- Guides a sliding rod in the nose of a small vacuum cylinder, and is its only seal to the outside.
- Datum: the upper face of a lip at the nose's mouth. The lip's opening is 9.8 mm.
- Seat: a bore in hard-anodised aluminium, 12.475 mm wide with its coating and 13.6 mm deep above the lip.
- Rod: hard-anodised, 9.44 mm, 17 mm stroke, 60 strokes a minute, dry. Up to 9 N sideways, 17 mm below its tip.
- A return spring, 11.1 mm outside and 0.7 mm wire, stands on this part and pushes down with 4 to 8 N. It needs 10 mm of height under a piston that comes down to 21.2 mm.
- The force to spare is little over 1 N, so drag must stay at a few tenths of a newton.
- Play on the rod: it jams at zero; above 0.11 mm the leak shortens the stroke.

With about 1 N to spare, a lip seal's drag could stall the rod. A long narrow gap seals well enough, so guide and seal become one plain sleeve.

Acetal runs dry on an anodised rod. The bush is 10.5 mm long, a little more than the rod's diameter, which steadies it against side load and lengthens the leak path. Its top end is the spring's seat and leaves the spring 10.7 mm.

The outside is 12.54 mm, a press fit of 0.065 mm in the seat. Pressing closes the bore by about as much, so it is cut to 9.57 mm and ends at about 9.5 mm. That leaves some 0.06 mm on the rod, midway between jamming and leaking.

Such a bore is hard to hold in a moulding, because acetal shrinks. It is turned, with bore and press diameter in one chucking so that they share an axis. A chamfer at the lower end leads it into the seat, and the spring's push keeps it on the lip.

CAD program (FreeCAD, mm):

```python
"""Guide bush. A plain sleeve, pressed down onto the nose's lip; it guides and seals the rod, and seats the spring."""

import FreeCAD as App
import Part
from FreeCAD import Vector

LEAD_IN = 0.3
BUSH_D, BUSH_BORE, BUSH_L = 12.54, 9.57, 10.5  # pressing it into the anodised seat closes the bore to 9.5


def section(*points):
    """A half section (radius, height) to revolve about z."""
    corners = [Vector(x, 0, z) for x, z in points]
    return Part.Face(Part.makePolygon(corners + corners[:1]))


r, bore = BUSH_D / 2, BUSH_BORE / 2
half = section((bore, 0), (r - 0.2, 0), (r, 2 * LEAD_IN), (r, BUSH_L), (bore + 0.2, BUSH_L), (bore, BUSH_L - LEAD_IN))
bush = half.revolve(Vector(0, 0, 0), Vector(0, 0, 1), 360)

result = bush
Part.show(result)
```
